On the elbow of a welding robot, a plastic cable clamp with a top face of 86 × 30 mm is closed by two M8 screws 66 mm apart, and this part lies under their heads. It also presents an air union and a signal socket to the user, each with an M16x1.5 thread, a collar and a lock nut 20 mm across flats, and 16 mm of body behind the collar, from which a hose or cable leads away beside the clamp. Expect a 200 N pull by hand on either connector, weld spatter and 300 parts a year.

One flat piece can be both clamp cover and socket panel, so I laser-cut it from 5 mm S235, tumble off the burrs and paint it. It measures 155 × 72 mm.

Two 9 mm holes match the clamp screws. The connector holes are 16.3 mm and lie 88 mm from the clamp's centre, which is 45 mm beyond its end. The bodies, hose and cable therefore pass beside the clamp, not into it. They stand 34 mm apart, so nuts 23 mm across corners leave about 11 mm between them.

A 200 N pull away from the clamp is held by the nearer screw, 55 mm from the connectors, and makes 11 Nm there. On the section through that screw's hole, 63 × 5 mm, that is 42 MPa against a yield of 235 MPa, so the plate needs no fold or rib. The other end stops 2 mm past the clamp.

The model, in CadQuery:

```python
"""User plate."""

import cadquery as cq

CLEARANCE = {3: 3.4, 4: 4.5, 5: 5.5, 6: 6.6, 8: 9, 10: 11, 12: 13.5, 16: 17.5, 20: 22}
ARM_CLAMP_SCREWS = 66  # DIN 3015
BULKHEAD = 16

SADDLE_THICK = 5
SADDLE_HOLES = [(-ARM_CLAMP_SCREWS / 2, 0), (ARM_CLAMP_SCREWS / 2, 0)]
X0, X1, Y0, Y1, RADIUS = -110, 45, -36, 36, 8  # it covers the cable clamp, whose centre is the origin, and carries the air and signal sockets for the tool
USER_PLATE_HOLES = [(-88, -17), (-88, 17)]

result = (
    cq.Workplane("XY", origin=(X0, Y0, 0))
    .box(X1 - X0, Y1 - Y0, SADDLE_THICK, centered=False)
    .edges("|Z")
    .fillet(RADIUS)
    .faces(">Z")
    .workplane(origin=(0, 0, 0))
    .pushPoints(SADDLE_HOLES)
    .hole(CLEARANCE[8])
    .faces(">Z")
    .workplane(origin=(0, 0, 0))
    .pushPoints(USER_PLATE_HOLES)
    .hole(BULKHEAD + 0.3)
)
```
